A connection panel sits high above a robot's arm on two supports, one each side. Make them one part: the second is the first turned by 180° about the datum's vertical axis.

Datum: the arm's top face on its centre line; x along the arm.
- Arm: M5 threads at (±20, 71).
- Panel: underside 253 mm up, with M4 studs pointing down at (−7, 40) and (22, 40). A socket behind it fills x −35 to −23, y 19 to 47, 6 mm deep.
- A motor reaches y = 40 from x = 14 onward, up to 97 mm high.
- Cover walls: y = 82.6 at the foot, 65 at the top.
- One support also carries, above the motor, a 56 × 60 mm circuit board on four pressed-in standoffs (46 × 50 mm apart) and an M4 earth stud. The other holds two cables by a tie.

Panel and cables weigh under 2 kg. Swings load each support with 15 N sideways. Dry. 800 a year.

The threads lie outside, the studs inside, and the motor is between them, which makes a Z: foot outward, web upright at y = 53, lip inward. The web clears the motor by 13 mm and the cover at the top by 9.

It is laser cut from 3 mm DC01, 60 mm wide, bent twice and zinc plated. Even if it stood alone, 15 N at 253 mm would give 3800 / 90 mm³ = 42 MPa at the foot. The panel ties both tops together, so it sees less.

Every support gets all the holes: four of 4.2 mm for the standoffs, centred 160 mm up, one for the earth stud, and two slots for the tie. A few idle holes cost less than a second part number. They also let the same piece serve on either side, turned round.

The lip is cut away beyond x = −15, 10 mm deep, which frees the socket.

CAD program (CadQuery, mm):

```python
"""Panel bracket. A Z that carries the user panel, the brake board and the harness; it stands on the +y side."""

import cadquery as cq

CLEAR = {3: 3.4, 4: 4.5, 5: 5.5, 6: 6.6, 8: 9, 10: 11}
SHEET = 3
PANEL_T = 4
BEND_R = 3


def grid(dx, dy, x=0, y=0):
    return [(x + i * dx / 2, y + j * dy / 2) for i in (-1, 1) for j in (-1, 1)]


STANDOFF_D = 4.2
FRAME_H = 58
COVER_H = 318
COVER_WALL = 3
PANEL_H = COVER_H - COVER_WALL
MOUNT_PITCH, FOOT_EDGE = 40, 9
BRACKET_W = 60
BRACKET_Y = 53
BRACKET_FOOT_Y = 71
BRACKET_STUD_Y = 40
BRACKET_LIP_Y = 32
BRACKET_STUD_X, BRACKET_NOTCH = (-7, 22), (15, 10)  # the lip is cut back for the user socket
BRAKE_BOARD_H = 160
BRAKE_BOARD_HOLES = grid(46, 50)
BRACKET_EARTH_H = 108
TIE_H = 60
TIE_PITCH = 15


def moved(spots, by):
    return [(x + by[0], y + by[1]) for x, y in spots]


def bend_edges(*spots):
    """The edges across the sheet at the given (y, z)."""
    first, second = [cq.selectors.NearestToPointSelector((0, y, z)) for y, z in spots]
    return first + second


BRACKET_H = PANEL_H - PANEL_T - FRAME_H
TIE_SLOT, TIE_HOLES = (8, 3.5), [(side * (TIE_PITCH + 2) / 2, TIE_H) for side in (-1, 1)]

front, back = BRACKET_Y, BRACKET_Y + SHEET
foot, under_lip = BRACKET_FOOT_Y + FOOT_EDGE, BRACKET_H - SHEET

part = (
    cq.Workplane("YZ")
    .polyline([
        (foot, 0), (front, 0), (front, under_lip), (BRACKET_LIP_Y, under_lip),
        (BRACKET_LIP_Y, BRACKET_H), (back, BRACKET_H), (back, SHEET), (foot, SHEET),
    ])
    .close()
    .extrude(BRACKET_W / 2, both=True)
    .edges(bend_edges((front, 0), (back, BRACKET_H)))
    .fillet(BEND_R + SHEET)
    .edges(bend_edges((back, SHEET), (front, under_lip)))
    .fillet(BEND_R)
)

part = (
    part.copyWorkplane(cq.Workplane("XY", origin=(0, 0, SHEET)))
    .pushPoints([(x, BRACKET_FOOT_Y) for x in (-MOUNT_PITCH / 2, MOUNT_PITCH / 2)])
    .hole(CLEAR[5], SHEET)
)

notch = cq.Workplane("XY").box(2 * BRACKET_NOTCH[0], BRACKET_W, 2 * BRACKET_NOTCH[1])
part = part.cut(notch.translate((-BRACKET_W / 2, BRACKET_Y, BRACKET_H)))

part = (
    part.copyWorkplane(cq.Workplane("XY", origin=(0, 0, BRACKET_H)))
    .pushPoints([(x, BRACKET_STUD_Y) for x in BRACKET_STUD_X])
    .hole(CLEAR[4], SHEET)
)

result = (
    part.copyWorkplane(cq.Workplane("XZ", origin=(0, BRACKET_Y, 0)))
    .pushPoints(TIE_HOLES)
    .slot2D(*TIE_SLOT, angle=90)
    .pushPoints(moved(BRAKE_BOARD_HOLES, (0, BRAKE_BOARD_H)))
    .circle(STANDOFF_D / 2)
    .pushPoints([(0, BRACKET_EARTH_H)])
    .circle(4 / 2)
    .cutBlind(-SHEET)
)
```
